A small rock drill's spindle turns at 200 rpm and is struck forward by a hammer, and this is its rear bearing. Measure from the front face of the carriage, positive toward the bit. The carriage has a 22 mm seat from -8 to 0. The spindle is 17 mm in diameter, with a 20 mm shoulder facing back at +2 and a gear whose front face is at -9. The hammer begins at +2, in front of its coil's 2 mm floor, which has a 26.1 mm hole. The spindle must be free to jump 0.5 mm forward at each blow. The bit pushes back with 25 N, and gear forces load the bearing with up to 380 N sideways. Grease is the only lubricant. One a year.

Thrust, side load and the hammer's float all meet here, and one flanged bush in phosphor bronze deals with them. It is turned 22.06 mm outside for a press fit in the seat, with a 17.1 mm bore.

The flange is 26 mm across and 2 mm thick, so it fills the hole in the coil's floor and ends where the hammer begins. The spindle's shoulder rests on it, and 25 N on about 68 mm² is under 0.4 MPa.

The bush is 10.5 mm long, while shoulder and gear are 11 mm apart. The difference is the 0.5 mm float: a blow lifts the shoulder off the flange until the gear meets the bush's back end. Side load gives 380 / (17 × 10.5) = 2.1 MPa at 0.18 m/s, which is mild for greased bronze.

The part in CadQuery (millimetres):

```python
"""Spindle bush. The bit's thrust bears on its flange; a blow drives the spindle off it, into its float.
z runs toward the bit, and the carriage's front face lies at z = 141."""

import cadquery as cq

CARRIAGE_FRONT = 141
GEAR_Z = 124
GEAR_W = 8
SPINDLE_D = 17
SPINDLE_SEAT = 22
SPINDLE_FLOAT = 0.5

back, bore, tight = GEAR_Z + GEAR_W + SPINDLE_FLOAT, SPINDLE_D + 0.1, SPINDLE_SEAT + 0.06

result = (
    cq.Workplane("XY", origin=(0, 0, back))
    .circle(tight / 2)
    .extrude(CARRIAGE_FRONT - back)
    .faces("<Z")
    .edges()
    .chamfer(0.4)
    .faces(">Z")
    .workplane()
    .circle(26 / 2)
    .extrude(2)
    .faces(">Z")
    .workplane()
    .hole(bore)
    .edges("%CIRCLE")
    .edges(cq.selectors.RadiusNthSelector(0))
    .chamfer(0.3)
)
```
